- Joins a stiff anti-vibration mount to the top of a cross beam on a generator set's base tank.
- Datum: the mount's vertical axis, which stands over the middle of the beam. The beam's top flange is 80 mm wide and 6 mm thick.
- The mount's base is 200 × 100 × 5 mm, its long side across the beam. Two M12 × 25 bolts hold it, 80 mm either side of the axis.
- Load: 4.5 t rests on six mounts, so 7.4 kN down on each. Allow the same force upward on rough roads.
- One fitter bolts the mounts on from above, before the skid is lowered.
- It stands in an outdoor enclosure, above a deck that may be wet.
- Six a set, 2400 a year.

The mount's bolts stand 40 mm outside the beam's flange, so something must reach out to them. A flat plate of S235, 210 × 110 × 12 mm, does this. It is laser-cut, welded to the beam and painted, and it leaves a 5 mm rim round the mount's base.

Nuts would have to be held from below, so the two holes are tapped M12 right through. At 12 mm the thread is as long as the bolt is thick. The bolts end 8 mm below the plate, in free air beside the beam.

Downward load goes through the middle of the plate into the beam. Upward load bends the overhang: 3700 N × 40 mm / (110 × 12² / 6 mm³) = 56 MPa, well under the steel's 235 MPa.

CAD program (FreeCAD, mm):

```python
"""Mount plate."""

import FreeCAD as App
import Part
from FreeCAD import Vector

BEAM_PLATE = (210, 110)
BEAM_PLATE_T = 12
MOUNT_BASE_T = 5
MOUNT_CENTRES = 160


def drill(shape, spots, diameter, depth):
    """Holes from their seats down."""
    bits = [Part.makeCylinder(diameter / 2, depth, spot, Vector(0, 0, -1)) for spot in spots]
    return shape.cut(bits)


MOUNT_BOLTS = [Vector(x, 0, MOUNT_BASE_T) for x in (-MOUNT_CENTRES / 2, MOUNT_CENTRES / 2)]

plate = Part.makeBox(
    BEAM_PLATE[0], BEAM_PLATE[1], BEAM_PLATE_T,
    Vector(-BEAM_PLATE[0] / 2, -BEAM_PLATE[1] / 2, -BEAM_PLATE_T),
)
corners = [e for e in plate.Edges if abs(e.Length - BEAM_PLATE_T) < 1e-6]
plate = plate.makeFillet(10, corners)
plate = drill(plate, MOUNT_BOLTS, 12, 20)

result = plate
Part.show(result)
```
